The upper skin of an unmanned aircraft's wing is 1 mm aluminium, and it must not buckle at 3.5 g. This part stiffens it along the span.

Datum: the leading edge at the inboard skin joint; distances run along and behind that edge.

- Spars support the skin 84 and 330 mm behind the edge.
- Three stiffeners are bonded under each skin, on lines at 145, 207 and 269 mm. Inboard structure leaves these lines free from 78, 103 and 128 mm along the span.
- Ribs cross at 2,361 and 2,547 mm. The wing is 3,232 mm long, and its bending falls with the square of the distance to the tip.
- Tanks lie 16.5 mm below the skin.
- Twelve a year; one length for all lines.

Between the spars the skin is 246 mm wide. As a flat sheet it would buckle at about 3.6 × 69,000 / 246² = 4 MPa.

A plain angle of 15 × 15 × 1.5 mm does the work: one leg is bonded to the skin, the other stands down and resists bending. With the bonded legs pointing aft, the widest clear bay is the 61 mm behind the front spar. Buckling stress goes with the inverse square of the width, so it rises sixteenfold. The standing leg fits above the tanks.

The angle needn't reach the tip. At the rib 2,361 mm out, bending is down to 7% of its inboard value. The frontmost line starts first, at about 80 mm, so 2,290 mm takes it just past that rib, and the other two as well.

It is stock 6063-T6 angle, sawn to length with no holes.

CAD program (CadQuery, mm):

```python
"""Stringer. The origin is the angle's outer corner at mid-length: x aft along the skin, y down from it, z along the span."""

import cadquery as cq

STRINGER = 15
STRINGER_WALL = 1.5
STRINGER_LONG = 2290

result = (
    cq.Workplane("XY")
    .polyline(
        [
            (0, 0),
            (STRINGER, 0),
            (STRINGER, STRINGER_WALL),
            (STRINGER_WALL, STRINGER_WALL),
            (STRINGER_WALL, STRINGER),
            (0, STRINGER),
        ]
    )
    .close()
    .extrude(STRINGER_LONG / 2, both=True)
)
```
